Inside a zoom lens, a fixed tube ends at z 0 (mm, forward positive). One part must close that end.

- Tube end: 48.6 bore, 50.98 outside, cut by three open slots 14.2 wide at 120°, one of them at 90° to the line of the guide rods.
- A cam tube turns round it. Its end is at z -1.0, with a 55.4 bore and inner cams reaching in to radius 25.56. The part keeps it from moving forward, with 0.05 of play, against 20 N.
- Two guide rods, 2 in diameter, at 20.3 on either side of the axis, end at z 0.6 and must be held square.
- A lens frame, 46.6 across, comes up to z -0.5. Its arms run in the slots, out to radius 25.3. Its middle, 30 across, passes on through.
- A glass cell comes back to z 5.5, inside a barrel of 66.4 bore.
- Stray light outside the middle must be stopped.
- 60,000 a year.

A black polycarbonate disc, glued to the tube's end, does all three jobs, once its seat on that end is cut deeper. It is moulded in one straight pull.

A lip fits round the tube's outside with 0.03 mm to spare, which centres the disc. It reaches back to z -0.95 and leaves the cam tube its 0.05 mm. The tubes' moulded lengths vary by more than that, so a 0.05 mm feeler gauge between lip and cam tube sets the play while the glue cures. As drawn, this fails where the fixed tube comes out long: the disc lands on its end before it reaches the gauge, and the play is too large. So the seat for the tube's end must be cut 0.4 mm deeper, to z 0.4, which leaves 0.9 mm of disc in front of it. With ±0.1 mm on either tube's length, the disc then always rests on the gauge, and a gap-filling glue takes up the rest. The 20 N comes on about 135 mm² of glued end face, or 0.15 MPa, so glue is enough.

Two holes of 2.04 mm hold the rods' ends. Coming from the same tool as the lip, they keep the rods at their distance from the axis. But the lip is round and lets the disc turn, and 1° of turn would carry the rods' ends 0.35 mm sideways, in opposite directions. So a jig, with pins in the front of both holes, must hold these in line with the rods' rear ends until the glue has set. The disc's rear face lies 0.1 mm ahead of the lens frame, and it is cut back over the three arms.

The opening is 34 mm, which clears the frame's middle by 2 mm all round. Its front edge is bevelled to 0.8 mm, so that little edge is left to catch light. The rim, 61 mm across, covers the gap between the tubes.

The model, in CadQuery:

```python
"""Baffle. It holds the front ends of the guide rods, and leaves the cam barrel 0.05 of end play. The tube's end, z 0 in the brief, is at z 61 here."""

import cadquery as cq

CAM_Z = (-16.2, 60)
ROD_R = 20.3

RODS = [(ROD_R, 0), (-ROD_R, 0)]
GUIDE_END = 61

z0 = CAM_Z[1] + 0.05

# (r, z) points turned about Z.
p = (
    cq.Workplane("XZ")
    .polyline([
        (17, GUIDE_END - 0.4),
        (24, GUIDE_END - 0.4),
        (24.1, GUIDE_END),
        (25.52, GUIDE_END),
        (25.54, z0),
        (27.8, z0),
        (28, GUIDE_END),
        (30.5, GUIDE_END),
        (30.5, 62.6),
        (26.5, 62.6),
        (26.3, 62.3),
        (18.5, 62.3),
        (17, 61.4),
    ])
    .close()
    .revolve(360, (0, 0, 0), (0, 1, 0))
)

rods = cq.Workplane("XY", origin=(0, 0, z0)).pushPoints(RODS).circle(2.04 / 2).extrude(63 - z0)
slabs = (
    cq.Workplane("XY", origin=(0, 0, z0))
    .polarArray((21.4 + 25.4) / 2, 90, 360, 3)
    .rect(25.4 - 21.4, 2 * 7.5)
    .extrude(GUIDE_END - z0)
)

result = p.cut(rods).cut(slabs)
```
